- Two of these, one above and one below, hold a claw's 3 mm frame plate on the horn of a robot's wrist servo.
- Datum: the horn's face and the roll axis. The plate's middle lies on that axis, square to the face.
- Horn: 20 mm across, M3 threads on a 14 mm circle. Each piece uses the one 7 mm above or below the axis, with a pan head screw, head 5.6 mm.
- Plate: two M3 screws through all three layers, 6.5 mm from the horn, 5 mm to each side.
- Gear teeth sweep 3.5 mm above the plate, from 11.5 mm in front of the horn onward.
- Claw and load bend the joint with 0.09 N m; roll torque reaches 0.49 N m.
- 2,000 a year.

A small angle bracket on each face of the plate puts the two horn screws 14 mm apart. The bending moment then pulls on a screw with only 0.09 / 0.014 = 6.4 N. Both brackets are the same piece, turned over.

The horn screw decides the sheet. Its hole is 5.5 mm from the plate's face, so the 5.6 mm head reaches down to 2.7 mm. With 1.5 mm aluminium, bent to an inner radius of 1.5 mm, the flat begins at 3 mm and the head sits practically flat. In 2 mm sheet the curve would run to 4 mm and tilt the screw.

The foot is 11 mm long and 17.5 mm wide, so it ends before the gear teeth. The upright follows the horn's round edge. It is laser-cut and folded, and all three holes are drilled in a jig afterwards, as they lie close to the bend.

The model, in OpenSCAD:

```openscad
// Claw mount. One above and one below the frame plate; z = 0 is the face that lies on the plate.

$fn = 96;

M3_HOLE = 3.2;
PATTERN_R = 7;
HORN_D = 20;
CORNER_R = 2.5;
CLAW_T = 3;
MOUNT_T = 1.5;
MOUNT_W = 17.5;
MOUNT_FOOT = 11;
MOUNT_HOLE_X = 6.5;
MOUNT_HOLE_Y = 5;

bend = 2 * MOUNT_T;
eps = 0.01;

function arc(centre, r, from, to, steps = 24) =
    [for (i = [0 : steps])
        let (a = from + (to - from) * i / steps)
        centre + r * [cos(a), sin(a)]];

// Section of a right-angle bend whose outer faces lie on the two axes; inner radius one thickness.
// Each end runs on by eps, into the leg that it joins.
module bent_corner(thickness) {
    c = 2 * thickness;
    polygon(concat(
        arc([c, c], 2 * thickness, 180, 270),
        [[c + eps, 0], [c + eps, thickness]],
        arc([c, c], thickness, 270, 180),
        [[thickness, c + eps], [0, c + eps]]
    ));
}

module foot() {
    difference() {
        hull() {
            translate([bend, -MOUNT_W / 2])
                square([1, MOUNT_W]);
            for (side = [-1, 1])
                translate([MOUNT_FOOT - CORNER_R, side * (MOUNT_W / 2 - CORNER_R)])
                    circle(r = CORNER_R);
        }
        for (side = [-1, 1])
            translate([MOUNT_HOLE_X, side * MOUNT_HOLE_Y])
                circle(d = M3_HOLE);
    }
}

module upright() {
    difference() {
        intersection() {
            translate([0, -CLAW_T / 2])
                circle(d = HORN_D);
            translate([-MOUNT_W / 2, bend])
                square([MOUNT_W, HORN_D]);
        }
        translate([0, PATTERN_R - CLAW_T / 2])
            circle(d = M3_HOLE);
    }
}

module mount() {
    union() {
        linear_extrude(height = MOUNT_T)
            foot();
        rotate([90, 0, 0])
            linear_extrude(height = MOUNT_W, center = true)
                bent_corner(MOUNT_T);
        rotate([90, 0, 90])
            linear_extrude(height = MOUNT_T)
                upright();
    }
}

mount();
```
